A cargo hook is kept shut by a sprung steel pawl, 8 mm thick. We need the piece on the release shaft that pushes the pawl's lever end down when the shaft makes a half turn.

All sizes are from the shaft's axis. The shaft is 12 mm in diameter, with a 3 mm cross hole for a spring pin 20 mm long. At rest the lever's flat top lies 8 mm below the axis. It must go down at least 5 mm, and it pushes back with up to 165 N when the hook carries 60 kg. Two bush flanges, 8.7 mm apart, stand either side. A cover lies 15 mm above.

The servo gives 1.7 N m continuously. Grease may be old, and rain gets in. One per hook, 100 a year.

A half turn and a flat lever suit a plain eccentric disc. It is 22 mm across with its bore 3 mm off centre, so its low side is 8 mm from the axis at rest and 14 mm after the half turn. That is a 6 mm stroke, and the high side still clears the cover by 1 mm.

With friction of 0.2 at rim and shaft bushes, the torque is about 165 × (3 + 0.2 × 17) mm = 1.06 N m, inside the servo's 1.7.

I use phosphor bronze because it slides on the steel pawl without seizing when the grease has gone. The disc is 8 mm thick, as wide as the pawl, which leaves 0.7 mm between the flanges. It is turned from bar, then the bore is reamed off centre in a jig. The pin's hole runs through the bore's axis, where the disc is 21 mm across, so the 20 mm pin stays below the rim.

The part in build123d (millimetres):

```python
"""Hook cam. A greased eccentric. With 600 N on the hook and dry friction of 0.6 where the pawl holds it shut, it presses with 165 N, and asks 1.1 N m.
The origin is the disc's middle, on one face. The shaft's axis lies at y = 3, and y points down at rest."""

from typing import NamedTuple
from build123d import *

CARGO_SHAFT_D = 12
JAW_T = 8
CAM_R = 11
CAM_THROW = 3
X = Vector(1, 0, 0)
Z = Vector(0, 0, 1)
PITCH = {3: 0.5, 4: 0.7, 5: 0.8, 6: 1, 8: 1.25}
CORE = {3: 2.5, 4: 3.3, 5: 4.2, 6: 5, 8: 6.8}


def point(place, *xyz):
    return (place * Pos(*xyz)).position


def way(place, *xyz):
    return point(place, *xyz) - place.position


class Bore(NamedTuple):
    """A drilled hole. d and depth are the thread's if it is tapped; sink is a countersink's diameter."""
    at: tuple
    along: Vector
    d: float
    depth: float
    kind: str = "plain"  # plain, flat, pointed, recess (over a countersink), reamed, tapped, tapped through
    sink: float = 0

    @property
    def drilled(self):
        return self.depth + 2 * PITCH[self.d] if self.kind == "tapped" else self.depth

    def placed(self, place):
        return self._replace(at=point(place, *self.at), along=way(place, *self.along))

    def mirrored(self):
        return self._replace(at=Vector(self.at) - 2 * X * Vector(self.at).X, along=self.along - 2 * X * self.along.X)


def drill(bores):
    """Cuts the holes into the piece that is being built."""
    tools = []
    for b in bores:
        mouth = Plane(Vector(b.at), z_dir=b.along)
        tools.append(Solid.make_cylinder(b.d / 2, b.depth, mouth))
        if b.kind == "tapped":
            tools.append(Solid.make_cylinder(CORE[b.d] / 2, b.drilled - b.depth, mouth.offset(b.depth)))
        if b.kind == "pointed":
            tools.append(Solid.make_cone(b.d / 2, 0, 0.3 * b.d, mouth.offset(b.depth)))
        if b.sink:
            tools += [Solid.make_cone(b.sink / 2, b.d / 2, (b.sink - b.d) / 2, mouth), Solid.make_cylinder(b.sink / 2, 0.3, mouth.offset(-0.3))]
    add(tools, mode=Mode.SUBTRACT)


def anticlockwise(points):
    return list(points if sum(a[0] * b[1] - a[1] * b[0] for a, b in zip(points, [*points[1:], points[0]])) > 0 else points[::-1])


def outline(points, radii=0):
    """A face through the points, with rounded corners."""
    radii = radii if isinstance(radii, (tuple, list)) else [radii] * len(points)
    with BuildSketch() as shape:
        Polygon(*anticlockwise(points), align=None)
        for corner, r in zip(points, radii):
            if r:
                fillet(shape.vertices().sort_by_distance((*corner, 0))[0], r)
    return shape.sketch


def turned(profile, radii=0):
    """A round piece from its profile of (radius, z)."""
    with BuildPart() as piece:
        revolve(Plane.XZ * outline(profile, radii), Axis.Z)
    return piece.part


CAM_PIN_D = 3
CAM_BORES = [Bore((0, CAM_THROW, JAW_T), -Z, CARGO_SHAFT_D, JAW_T + 1, "reamed"), Bore((-CAM_R, CAM_THROW, JAW_T / 2), X, CAM_PIN_D, 2 * CAM_R + 0.5)]


def cam_profile():
    return [(0, 0), (CAM_R - 0.3, 0), (CAM_R, 0.3), (CAM_R, JAW_T - 0.3), (CAM_R - 0.3, JAW_T), (0, JAW_T)]


with BuildPart() as cam:
    add(turned(cam_profile()))
    drill(CAM_BORES)

result = cam.part
```
